- Needed: 400 a year, one for each robot wrist.
- Job: carries drive from a belt pulley to a spiral mitre pinion. z runs along the shaft from the gears' apex.
- Pinion: bore 12 H7, from z = 13.3 to its back at 32, with an M4 set screw at z = 27.5. It must not creep or turn under reversing load.
- Bearings: 12 x 21 x 5 at z = 34 to 39, and 10 x 19 x 5 at z = 57 to 62. Both inner rings turn with the shaft and must not creep. They go on from the pulley end.
- Pulley: bore 10 mm, from z = 62 to 77, with two M3 set screws square to each other.
- Load: 1.2 N m peak, reversing, at up to 4,570 rpm. The gear end runs in grease.

Strength is no issue: 1.2 N m on 10 mm gives 16 x 1,200 / (π x 10³) = 6 MPa. Fits decide this shaft, so it is C45, turned, with its seats ground.

The pinion's seat is 12.034 mm. With ±0.0055 on the shaft and an H7 bore it is always at least 0.010 mm tight. A flat sunk 0.3 mm gives the set screw a second hold.

From the pinion the shaft steps down toward the pulley. A 14.4 mm collar from z = 32 to 34 parts the pinion and the first bearing. That bearing's journal is 12.005 mm, the middle piece 11.8, the second journal 10.004 and the pulley's seat 9.98. Each bearing thus slides freely until it reaches its own journal, and is pressed only over its own width, up to a shoulder.

A flat 0.5 mm deep takes one of the pulley's set screws.

CAD program (FreeCAD, mm):

```python
"""Pinion shaft."""

import math
import FreeCAD as App
import Part
from FreeCAD import Vector

CHEEK_OUT = 62
J5_SEAT = -56
CARRIER_NOSE = 34
BEVEL_MODULE = 2
BEVEL_TEETH = 20
BEVEL_FACE = 8
BEVEL_BACK = 32
PINION_BORE = 12
PINION_SEAT_D = PINION_BORE + 0.034
GEAR_SCREW_Z, GEAR_FLAT, GEAR_FLAT_W = 27.5, 0.3, 5  # a set screw in each gear's boss stands on a sunk flat of its seat
R17_PILOT = 6
FLAT = 0.5
B3_HUB, B3_TEETH = 6, 8
BEARING_6801 = (12, 14.9, 21, 5)
BEARING_6800 = (10, 12.9, 19, 5)
NEAR_JOURNAL_D, FAR_JOURNAL_D = BEARING_6801[0] + 0.005, BEARING_6800[0] + 0.004  # the middle of k5


def block(x0, x1, y0, y1, z0, z1):
    return Part.makeBox(x1 - x0, y1 - y0, z1 - z0, Vector(x0, y0, z0))


def half_section(*profile):
    """A half section of (radius, height) points, ready to revolve about z."""
    points = [Vector(r, 0, z) for r, z in profile]
    return Part.Face(Part.makePolygon(points + points[:1]))


HUB_FACE = -R17_PILOT - 1
NEAR_SHOULDER, FAR_SHOULDER = CARRIER_NOSE + BEARING_6801[3], CHEEK_OUT - BEARING_6800[3]


CONE = BEVEL_MODULE * BEVEL_TEETH / math.sqrt(2)
TOE = 1 - BEVEL_FACE / CONE


def on_cone(height, scale=1):
    """Radius and z of a point that stands so high over the pitch cone at the teeth's heel."""
    return scale * (CONE + height) / math.sqrt(2), scale * (CONE - height) / math.sqrt(2)


GEAR_SEAT, PINION_END = math.ceil(on_cone(BEVEL_MODULE, TOE)[1]), -J5_SEAT - HUB_FACE + B3_HUB + B3_TEETH
PULLEY_SEAT_R = BEARING_6800[0] / 2 - 0.01


def pinion_profile():
    """It steps down toward the pulley, so that each bearing is pressed over its own journal only, up to a shoulder."""
    seat, collar, near, far = PINION_SEAT_D / 2, 7.2, NEAR_JOURNAL_D / 2, FAR_JOURNAL_D / 2
    return [(seat - 0.3, GEAR_SEAT), (seat, GEAR_SEAT + 1), (seat, BEVEL_BACK), (collar, BEVEL_BACK), (collar, CARRIER_NOSE), (near, CARRIER_NOSE), (near, NEAR_SHOULDER),
            (near - 0.1, NEAR_SHOULDER + 1), (near - 0.1, FAR_SHOULDER), (far, FAR_SHOULDER), (far, CHEEK_OUT), (PULLEY_SEAT_R, CHEEK_OUT),
            (PULLEY_SEAT_R, PINION_END - 0.5), (PULLEY_SEAT_R - 0.5, PINION_END), (0, PINION_END), (0, GEAR_SEAT)]


def gear_flat(bore):
    x = bore / 2 - GEAR_FLAT
    return block(x, x + 1, -bore / 2, bore / 2, GEAR_SCREW_Z - GEAR_FLAT_W / 2, GEAR_SCREW_Z + GEAR_FLAT_W / 2)


p = half_section(*pinion_profile()).revolve(Vector(0, 0, 0), Vector(0, 0, 1), 360)
p = p.cut(block(BEARING_6800[0] / 2 - FLAT, 9, -9, 9, CHEEK_OUT + 1, PINION_END))
p = p.cut(gear_flat(PINION_BORE))

result = p
Part.show(result)
```
